Electronics inside a drone's pod need outside air in cruise, at about 22 m/s. There is a 24 mm round hole in the pod's side for it; please design what catches the air and turns it in.

The wall around the hole is flat, 1.5 mm thick, nearly upright, and painted plastic. Take the hole's centre as datum: there is free flat wall for 50 mm fore and aft and 30 mm up and down. Nothing may stand out more than 20 mm, since people carry the aircraft by its sides. We want about 5 litres a second at most.

Loads are only wind and the odd knock. It lives outdoors from -25 to +45 °C. One per aircraft, 60 a year.

A small hollow hood in a run of 60 doesn't earn a mould, so it is printed in nylon powder, which also takes knocks.

The hood is 60 mm long, 34 wide and 14 high, with 1.5 mm walls. Its mouth faces forward and is 31 by 12.5 mm, or about 390 mm². At 22 m/s that would pass 8.5 litres a second with no losses, which leaves a margin for the slow air along the wall and for the turn inwards.

The roof is level over the front two thirds of the hole and then slopes down to the wall behind it, so the air is turned in and the outside ends smoothly.

A flange 1.2 mm thick and 68 by 44 mm overall gives a glue face round the hood, 5 mm wide at the sides and 4 at the rear. It is open across the mouth, so the pod's own wall is the floor and no step meets the air. The underside is held 0.18 mm off for the epoxy.

The model, in build123d:

```python
"""Air scoop. The origin is the hole's centre on the wall's outside; x runs aft and z out of the wall."""

from build123d import *

BOND = 0.18  # epoxy line between the scoop and the pod's wall
SCOOP = (60, 34, 14)
SCOOP_WALL = 1.5
CUT = Mode.SUBTRACT

length, width, height = SCOOP
with BuildPart() as scoop:
    with BuildSketch(Plane.XY.offset(BOND)):
        RectangleRounded(length + 8, width + 10, 5)
    extrude(amount=1.2)
    for wall, mode in ((0, Mode.ADD), (SCOOP_WALL, CUT)):
        with BuildSketch(Plane.XZ):
            floor = 0 if wall else BOND
            Polygon((-length / 2 - 4 * wall, floor), (length / 2 - 2 * wall, floor), (4 - wall / 2, height - wall), (-length / 2 - 4 * wall, height - wall), align=None)
        extrude(amount=width / 2 - wall, both=True, mode=mode)

result = scoop.part
```
